- Closes a gearbox cover above an upright shaft and holds that shaft's upper bearing down through a shim. Gear thrust acts downward, so this part only prevents lifting.
- Heights are from the machine plate, radii from the shaft's axis.
- Cover: top at z 51, thread M30 x 1 from z 46 upward, flat floor at z 44.5 round a 22 mm bore.
- Bearing: 22 mm outside, top at z 44, with a 16 x 22 x 0.5 shim on it.
- Already fitted when this part goes in: a flange 44 mm across, its axis 33 mm away, its underside at z 58.
- Oil mist inside, water-based cleaner outside. It must come out again with hand tools.
- 120 a year.

The flange overhangs the hole, so the cap has to enter sideways through the 7 mm between cover and flange. That limits its height: 6.5 mm, flush with the cover once screwed in.

It is turned from stainless 303, which needs no coating against the cleaner. Stop face, nose and thread are cut in one chucking, so the face that holds the shim is square to the thread.

The flat nose tightens on the cover's floor at z 44.5. The bearing's end play is then set by the shim and not by how hard the cap is turned. The nose is 28.4 mm across, and full thread begins only at z 48, clear of the tap's run-out at z 46.

The thread alone would leak, so the cap goes in with low-strength thread sealant. That keeps the oil mist in and the cleaner out, and a pin spanner still undoes it.

Two 3 mm holes, 19 mm apart, take a pin spanner. Their outer edges lie 11 mm from the axis, level with the flange's edge at worst, which leaves no room for a spanner's head from above. A flat spanner reaches them from the side, under the flange: pins 1.5 mm long and a head up to 2 mm thick, no wider than the cap, take 3.5 mm. The cap climbs 3 mm before its thread lets go, which leaves 4 of the 7 mm, so the spanner can be lifted out and reset all the way.

The part in build123d (millimetres):

```python
"""Bearing cap. Tightened to 8 N m on the floor of its thread; its nose holds the intermediate shaft's upper bearing down through a shim, and takes no side load."""

from build123d import *

BEARINGS = {"688": (8, 16, 5), "698": (8, 19, 6), "608": (8, 22, 7), "3000": (10, 26, 12), "6903": (17, 30, 7), "6804": (20, 32, 7), "61812": (60, 78, 10)}
MOUTH = 0.3  # chamfer of the nose and the top edge
SHIM_T = 0.5  # nominal: each shim is picked to measure
HEIGHT = 51
CAP_D = 30
CAP_THREAD_Z = 48
CAP_NOSE_D = 28.4
CAP_PIN_D = 3
CAP_PIN_R = 9.5
CAP_PIN_DEPTH = 3
PINION_TOP = 37
CAP_FLOOR = PINION_TOP + BEARINGS["608"][2] + SHIM_T


def half_section(*points):
    """The sketch of a round piece, from (diameter, z) points."""
    with BuildSketch(Plane.XZ, mode=Mode.PRIVATE) as section:
        with BuildLine():
            Polyline(*[(d / 2, z) for d, z in points], close=True)
        make_face()
    return section.sketch


THREAD_LEAD = (CAP_D - CAP_NOSE_D) / 2
CAP_PROFILE = [(CAP_NOSE_D - 2 * MOUTH, CAP_FLOOR), (CAP_NOSE_D, CAP_FLOOR + MOUTH), (CAP_NOSE_D, CAP_THREAD_Z - THREAD_LEAD), (CAP_D, CAP_THREAD_Z)]

with BuildPart() as cap:
    revolve(half_section((0, CAP_FLOOR), *CAP_PROFILE, (CAP_D, HEIGHT - MOUTH), (CAP_D - 2 * MOUTH, HEIGHT), (0, HEIGHT)), Axis.Z)
    with Locations((CAP_PIN_R, 0, HEIGHT), (-CAP_PIN_R, 0, HEIGHT)):  # for a pin spanner
        Hole(CAP_PIN_D / 2, CAP_PIN_DEPTH)

result = cap.part
```
